- The fixed axle round which a robot's camera head pans without end.
- Datum: underside of the 14 mm thick roof it is fixed to. It enters from below through a 28.1 mm hole; heights run up.
- Lip seal, 28 mm bore: 16 to 23 mm.
- Bearings, 25 × 37 × 7 mm: from 23.5 and from 49 mm. They must slide on.
- Wave washer, 1.6 mm high when pressed, then the hub of a fixed worm wheel, up to 73 mm: bore 20 mm, 4 mm key. The hub must be held down.
- Slip ring: a 12.5 mm capsule, 20 mm long, let into the top; its cables come from below.
- Loads: 300 N sideways at 130 mm; 5 N m of torque.
- Outdoors; 100 a year.

The head is lowered over this part, so its diameters step down toward the top: 28 mm for the seal, 24.99 for the bearings, 19.98 for the hub. The first step also carries the lower bearing. A circlip groove just above the hub keeps everything down against the wave washer.

A 54 mm flange, 5 mm thick, sits under the roof with four M4 screws on a 42 mm circle, so a sideways push is taken by the flange's width.

A 12.6 mm bore runs through for the slip ring and its cables. Turned 6061-T6 is strong enough: at the lower bearing the shove makes 31 N m, or 22 MPa. Bare aluminium would wear under the seal's lip, so it is hard anodised. The seats for bearings and hub are masked: a coat 0.05 mm thick adds about 0.05 mm to a diameter, and at 25.04 mm the bearings wouldn't slide on.

The thinnest place is the 1.2 mm left between key seat and bore. At 5 N m the key presses with about 500 N, which I accept.

The part in CadQuery (millimetres):

```python
"""Spindle. z = 0 is the flange's underside, 5 mm below the roof's underside, from which the brief counts."""

import cadquery as cq

CLEAR = {3: 3.4, 4: 4.5, 5: 5.5, 6: 6.6, 8: 9, 10: 11}
EDGE = 0.5  # lead-in on turned corners
SLIDE = 0.01
HEAD_BEARING_BORE = 25
HEAD_KEY_WIDTH, HEAD_KEY_LENGTH, HEAD_KEY_SEAT = 4, 14, 2.5  # DIN 6885, with its depth in shaft
CIRCLIP_GROOVE, CIRCLIP_SLOT = 19, 1.3  # DIN 471
MAST_TOP_Z = 824
CAP_H = 34
HEAD_Z = MAST_TOP_Z + CAP_H
BASE_H = 58
NECK_H = 6
BASE_ROOF = 14
BODY_Z = HEAD_Z + 66
BODY_RIDGE = (44, 42)
GEAR_W = 8
PAN_GEAR_Z, PAN_GEAR_BORE, SPINDLE_END, WAVE_WASHER = 53, 20, 3, (31.6, 26.4, 0.4, 1.6)
SPINDLE_FLANGE_D, SPINDLE_FLANGE, SPINDLE_NECK_D, SPINDLE_CIRCLE, SLIP_RING_D = 54, 5, 28, 42, 12.5

BASE_TOP = BASE_H + NECK_H
PAN_SEAL_W = 7
PAN_SEAT = BODY_RIDGE[1] - 2
PAN_BEARING_Z = PAN_SEAL_W + 0.5
PAN_WHEEL_Z = PAN_SEAT + WAVE_WASHER[3], PAN_GEAR_Z + GEAR_W / 2  # its hub presses the wave washer onto the upper bearing, and a circlip keeps it there
SPINDLE_Z = HEAD_Z + BASE_TOP - BASE_ROOF - SPINDLE_FLANGE
SPINDLE_IN = BODY_Z - SPINDLE_Z  # where it enters the body
SPINDLE_L, SPINDLE_KEY_Z = SPINDLE_IN + PAN_WHEEL_Z[1] + SPINDLE_END, SPINDLE_IN + sum(PAN_WHEEL_Z) / 2

flange_r = SPINDLE_FLANGE_D / 2
neck_r, neck_top = SPINDLE_NECK_D / 2, SPINDLE_IN + PAN_BEARING_Z
bearing_r, bearing_top = (HEAD_BEARING_BORE - SLIDE) / 2, SPINDLE_IN + PAN_WHEEL_Z[0]
gear_r, gear_top = PAN_GEAR_BORE / 2 - SLIDE, SPINDLE_IN + PAN_WHEEL_Z[1]
groove_r, groove_top = CIRCLIP_GROOVE / 2, gear_top + CIRCLIP_SLOT
bore_r = (SLIP_RING_D + 0.1) / 2

# Radius and z, with a lead-in on every corner that stands out, but none at the clip's groove
profile = [
    (flange_r - EDGE, 0),
    (flange_r, EDGE),
    (flange_r, SPINDLE_FLANGE - EDGE),
    (flange_r - EDGE, SPINDLE_FLANGE),
    (neck_r, SPINDLE_FLANGE),
    (neck_r, neck_top - EDGE),
    (neck_r - EDGE, neck_top),
    (bearing_r, neck_top),
    (bearing_r, bearing_top - EDGE),
    (bearing_r - EDGE, bearing_top),
    (gear_r, bearing_top),
    (gear_r, gear_top),
    (groove_r, gear_top),
    (groove_r, groove_top),
    (gear_r, groove_top),
    (gear_r, SPINDLE_L - EDGE),
    (gear_r - EDGE, SPINDLE_L),
    (bore_r + EDGE, SPINDLE_L),
    (bore_r, SPINDLE_L - EDGE),
    (bore_r, EDGE),
    (bore_r + EDGE, 0),
]

spindle_screws = (
    cq.Workplane("XY")
    .polarArray(SPINDLE_CIRCLE / 2, 45, 360, 4)
    .circle(CLEAR[4] / 2)
    .extrude(SPINDLE_FLANGE)
)

spindle_key_seat = (
    cq.Workplane(cq.Plane(origin=(0, PAN_GEAR_BORE / 2 - HEAD_KEY_SEAT, SPINDLE_KEY_Z), xDir=(0, 0, 1), normal=(0, 1, 0)))
    .slot2D(HEAD_KEY_LENGTH, HEAD_KEY_WIDTH)
    .extrude(HEAD_KEY_SEAT)
)

spindle = (
    cq.Workplane("XZ")
    .polyline(profile)
    .close()
    .revolve(360, (0, 0, 0), (0, 1, 0))
    .cut(spindle_screws)
    .cut(spindle_key_seat)
)

result = spindle
```
